This arm joins a lift's carriage to the round plate on which a finished drink rides down to the customer.

Datum: the carriage's vertical front face, at the middle of its two M4 threads, which are 26 mm apart on a level line. The carriage reaches 18 mm above that line.
- The plate's underside lies 75.25 mm above the datum, with its axis 80 mm in front. The plate is 116 mm across.
- Two M4 countersunk screws come down through the plate, 22 mm in front of and behind its axis.
- On its way the arm passes an upright slot, 56 mm wide, in a wall 16.5 to 18 mm in front of the carriage.

A customer's hand may press 100 N down anywhere on the plate. Coffee and milk drip here, and the place is washed. Two lifts per kiosk: 240 arms a year.

Spilled milk and washing rule out plated steel, so I choose 304 stainless. A strip 4 mm thick and 50 mm wide, laser-cut and bent once, goes up from the carriage and then forward under the plate. In the 56 mm slot it has 3 mm free on each side.

The worst push is on the plate's front rim, 136 mm from the middle of the upright leg. The weakest section is where the two 4.5 mm screw holes leave 41 mm of width: 100 × 136 / (41 × 4² / 6) = 124 MPa, against a yield of about 205. A 3 mm strip would reach 221 MPa and bend.

The plate's screws go into M4 threads cut straight in the sheet. Four millimetres give almost six turns, and no loose nuts are left in a wet place. The arm ends 14 mm beyond the front screw, still under the plate. Passivating restores the cut edges.

The model, in CadQuery:

```python
"""Lift arm. The origin lies 60 mm behind the brief's datum, which is at (0, -60, 0); the front is toward -y, and z points up."""

import cadquery as cq

THIN, SKIN, THICK, HEAVY = 1.5, 2, 3, 4
BEND_R = {THIN: 2, SKIN: 2.5, THICK: 4, HEAVY: 5}
COUNTER_Z = 1155
TUBE = 40
LIFT_BEAM_Y = -360
PANEL_Y = LIFT_BEAM_Y - TUBE / 2 - HEAVY
LIFT_Z, LIFT_LENGTH = 710, 395  # the rail's lower end above the ground; its length
RAIL_END = 10
BLOCK_L = 45
STOP_R = 2.75
CARRIAGE_OUT = 60
ARM_SCREW_PITCH = 26
LIFT_Y = -524
LIFT_PLATE_T = 10
LIFT_ARM_W = 50
LIFT_SCREW_PITCH = 44
CLEAR = {2.5: 2.9, 3: 3.4, 4: 4.5, 5: 5.5, 6: 6.6, 16: 17}

BLOCK_MARGIN = RAIL_END + STOP_R + BLOCK_L / 2


def carriage_z(z, length):
    return z + length - BLOCK_MARGIN


ARM_SCREWS = [(x, 0) for x in (-ARM_SCREW_PITCH / 2, ARM_SCREW_PITCH / 2)]
LIFT_ARM_TOP = COUNTER_Z - LIFT_PLATE_T - carriage_z(LIFT_Z, LIFT_LENGTH)
LIFT_ARM_HOLES = [(0, y) for y in (-LIFT_SCREW_PITCH / 2, LIFT_SCREW_PITCH / 2)]

front = LIFT_Y - PANEL_Y - 36

arm = (
    cq.Workplane("YZ")
    .polyline([
        (-CARRIAGE_OUT, -12),
        (-CARRIAGE_OUT, LIFT_ARM_TOP),
        (front, LIFT_ARM_TOP),
        (front, LIFT_ARM_TOP - HEAVY),
        (-CARRIAGE_OUT - HEAVY, LIFT_ARM_TOP - HEAVY),
        (-CARRIAGE_OUT - HEAVY, -12),
    ])
    .close()
    .extrude(LIFT_ARM_W / 2, both=True)
)

# The bend
arm = arm.edges(cq.selectors.NearestToPointSelector((0, -CARRIAGE_OUT - HEAVY, LIFT_ARM_TOP - HEAVY))).fillet(BEND_R[HEAVY])
arm = arm.edges(cq.selectors.NearestToPointSelector((0, -CARRIAGE_OUT, LIFT_ARM_TOP))).fillet(BEND_R[HEAVY] + HEAVY)

# Clearance holes for the carriage's screws, and threads for the lift plate's
arm = arm.faces(">Y").workplane(origin=(0, -CARRIAGE_OUT, 0)).pushPoints(ARM_SCREWS).hole(CLEAR[4])
arm = arm.faces(">Z").workplane(origin=(0, LIFT_Y - PANEL_Y, LIFT_ARM_TOP)).pushPoints(LIFT_ARM_HOLES).hole(4)

result = arm
```
